On each side of a free-standing toilet frame, one member is both handhold and posts; a user presses 735 N down and 197 N outward on its top, about 540 mm above its two open lower ends. Those ends are 458 mm apart on centre, and the posts lean 14° towards each other; measured up each post from its end, a 22 mm leg with a sprung 23.0 mm guide slides in as far as 326 mm, a 6 mm pin crosses fore and aft at 40 mm, and a level 22 mm tie with a 19 mm bore is welded on at 132 mm, while the front post also carries welded 22 mm stubs at 73 and 158 mm, pointing sideways. The grip may be 30 mm thick at most, the frame must be light and survive a wet bathroom, and our bender holds one radius at a time for the 40,000 needed a year.

One bent tube makes handhold and posts without a joint under the palm. Aluminium 6061 keeps it light; it is bent in the soft T4 state and aged to T6 after welding, then powder coated.

The tube is 26 × 1.6 mm. Its 22.8 mm bore squeezes the leg's guide by 0.1 mm a side. The worst section is at the upper stub: 197 N × 373 mm over 705 mm³ gives 104 MPa, against about 165 MPa yield beside a weld.

All three bends lie in one plane at 56 mm radius, just over two diameters, so one bending tool does them. A 45° slope in front of the level top gives a second, lower hold. The straights between bends are 95 and 58 mm.

Pin holes are 6.5 mm, which leaves room for the coat. A 3 mm hole, 128 mm up the inner face of each post, opens into the bottom of the tie's bore, so the closed tie can vent and drain.

The model, in CadQuery:

```python
"""Hoop. Front post, sloping grip, top run and rear post, bent from one tube."""

from math import radians, tan
import cadquery as cq

TUBE_D = 26
TUBE_WALL = 1.6
HOLE_D = 6.5
MOUTH_SPAN, HOOP_RISE = 458, 526
SPLAY, GRIP_SLOPE = 14, 45
BEND_R = 56
PIN_AT = 40
KNEE_AT = 445
VENT_D, VENT_AT = 3, 128  # vents and drains the brace into the posts, at the bottom of its bore
FRONT = cq.Location((0, -MOUTH_SPAN / 2, 0), (1, 0, 0), -SPLAY)
REAR = cq.Location((0, 0, 0), (0, 0, 1), 180) * FRONT
KNEE = cq.Vector(*(FRONT * cq.Location((0, 0, KNEE_AT))).toTuple()[0])
HOOP_CORNERS = [
    cq.Vector(0, -MOUTH_SPAN / 2, 0),
    KNEE,
    cq.Vector(0, KNEE.y + (HOOP_RISE - KNEE.z) / tan(radians(GRIP_SLOPE)), HOOP_RISE),
    cq.Vector(0, MOUTH_SPAN / 2 - HOOP_RISE * tan(radians(SPLAY)), HOOP_RISE),
    cq.Vector(0, MOUTH_SPAN / 2, 0),
]

path = cq.Wire.makePolygon(HOOP_CORNERS).fillet(BEND_R)
hoop = (
    cq.Workplane(cq.Plane(FRONT))
    .circle(TUBE_D / 2)
    .circle(TUBE_D / 2 - TUBE_WALL)
    .sweep(path)
)

# the pin hole goes through both walls, the vent through the inward wall only
pin = cq.Workplane("XZ").center(0, PIN_AT).circle(HOLE_D / 2).extrude(TUBE_D, both=True)
vent = cq.Workplane("XZ").center(0, VENT_AT).circle(VENT_D / 2).extrude(-TUBE_D)
for post in (FRONT, REAR):
    hoop = hoop.cut(pin.val().moved(post)).cut(vent.val().moved(post))

result = hoop
```
